The upright links two suspension arms to a steered wheel carrier on a delivery robot. Datum: the steering axis at axle height, y outward, z up, in mm.

- The wheel carrier is 76 high, centred on the datum. It turns up to 34° each way on 12 mm screws from above and below. Given bushes: 12 × 14 × 12 with a 20 mm flange, whose outer faces stand 53.9 above and below the datum.
- Between z = ±38, carrier and cable plug sweep a radius of 20 inboard of the axis.
- Arm pins of 10 mm run fore and aft at y = −35, z = −33 and +77. The arms' forks are 46 wide. Plastic bushes, 12 outside with 1 mm flanges, are given.
- The carrier's steering arm passes beside this part. Stay within 20 of the centre plane for z = ±17.
- Worst load: 900 N upward on the tyre, 80 outboard of the steering axis.
- Spray and salt. 8,000 a year.

Two eyes have to reach round the wheel carrier from a column behind it. That C shape suits a forging, laid on its side with 3° draft, in 6061-T6.

The column is 22 mm deep and 33 mm wide. Its front face is 24 mm from the steering axis, so the turning plug clears it by 4 mm. The eyes begin 1.5 mm above and below the carrier.

The 900 N hangs on one eye. At its root, 24 mm from the axis, the section is about 33 × 14 mm: 900 × 24 / (33 × 14² / 6) gives 20 MPa. The load's 80 mm offset also pushes one eye in and pulls the other out, with 900 × 80 / 96 = 750 N at the bushes' middles; that adds 750 / (33 × 14), under 2 MPa. The column bends most at the lower arm pin: 900 × 35 + 750 × 15 is 43 N m. With the 12 mm bore taken out, its section modulus is 33 × (22³ − 12³) / (6 × 22) = 2,230 mm³, which gives 19 MPa. Stiffness and room for the bushes set the size, not strength.

Bosses at the arm pins are faced to 43.8 mm. With two 1 mm flanges that leaves 0.1 mm a side in the fork. Both steering eyes are reamed to 14 mm in one pass, so that the bushes line up, and faced over 24 mm for the flanges. The arm pivots are reamed to 12 mm. The part is anodised.

CAD program (CadQuery, mm):

```python
"""Upright."""

import cadquery as cq

TYRE_D = 350
TRACK = 550
AXLE_Z = TYRE_D / 2
SCRUB = 80  # kingpin to the tyre's middle
KINGPIN_Y = TRACK / 2 - SCRUB
LEAD_IN = 0.5  # chamfer at the mouth of a bore
KNUCKLE_H = 76
KINGPIN_BUSH, KINGPIN_L, KINGPIN_SUNK, BUSH_FLANGE = (12, 14, 12, 20), 20, 4, 1  # bore, outside, length and flange
EYE_R, EYE_FACE, EYE_GAP, UPRIGHT_W = 16.5, KNUCKLE_H / 2 - KINGPIN_SUNK + KINGPIN_L - BUSH_FLANGE - 0.1, 1.5, 43.8
PIVOT_Y = 58
ARM_L = 102
LOWER_Z = 142
UPPER_Z = 252
BUSH_D = 12
FORGE_DRAFT = 3

UPRIGHT_Y = PIVOT_Y + ARM_L - KINGPIN_Y
UPRIGHT_PIVOTS = [(UPRIGHT_Y, z - AXLE_Z) for z in (LOWER_Z, UPPER_Z)]
FLANGE_ROOM = 24


def upright_forging():
    back, front, inner, outer = UPRIGHT_Y - 11, UPRIGHT_Y + 11, KNUCKLE_H / 2 + EYE_GAP, EYE_FACE + 1.5
    tip, top = EYE_R + 4, UPRIGHT_PIVOTS[1][1] + 11
    body = (
        cq.Workplane("YZ")
        .moveTo(tip, -outer)
        .lineTo(tip, -inner)
        .lineTo(front + 6, -inner)
        .tangentArcPoint((-6, 6))
        .lineTo(front, inner - 6)
        .tangentArcPoint((6, 6))
        .lineTo(tip, inner)
        .lineTo(tip, outer)
        .lineTo(front + 6, outer)
        .tangentArcPoint((-6, 6))
        .lineTo(front, top - 10)
        .tangentArcPoint((-10, 10))
        .lineTo(back + 10, top)
        .tangentArcPoint((-10, -10))
        .lineTo(back, -outer + 12)
        .tangentArcPoint((12, -12))
        .close()
        .extrude(EYE_R + 1, both=True, taper=FORGE_DRAFT)
    )
    plan = (
        cq.Workplane("XY", origin=(0, -60, 0))
        .box(2 * EYE_R, 60 + EYE_R, 200, centered=(True, False, True))
        .edges("|Z and >Y")
        .fillet(EYE_R - 0.5)
    )
    body = body.intersect(plan)
    for y, z in UPRIGHT_PIVOTS:
        for s in (1, -1):
            boss = cq.Solid.makeCone(19.6 / 2, 18.6 / 2, UPRIGHT_W / 2 + 1 - 14, cq.Vector(s * 14, y, z), cq.Vector(s, 0, 0))
            body = body.union(cq.Workplane(obj=boss))
    return body


upright = upright_forging().intersect(cq.Workplane("XY").box(UPRIGHT_W, 300, 300))
for s in (1, -1):
    upright = upright.cut(cq.Workplane("XY", origin=(0, 0, s * EYE_FACE)).circle(FLANGE_ROOM / 2).extrude(s * 5))

upright = (
    upright
    .cut(cq.Workplane("YZ").pushPoints(UPRIGHT_PIVOTS).circle(BUSH_D / 2).extrude(UPRIGHT_W, both=True))
    .cut(cq.Workplane("XY").circle(KINGPIN_BUSH[1] / 2).extrude(EYE_FACE + 1, both=True))
)

# lead-ins at both ends of each bore
upright = (
    upright.edges("%CIRCLE")
    .filter(lambda e: e.IsClosed() and e.radius() < KINGPIN_BUSH[1] / 2 + 0.1)
    .chamfer(LEAD_IN)
)

result = upright
```
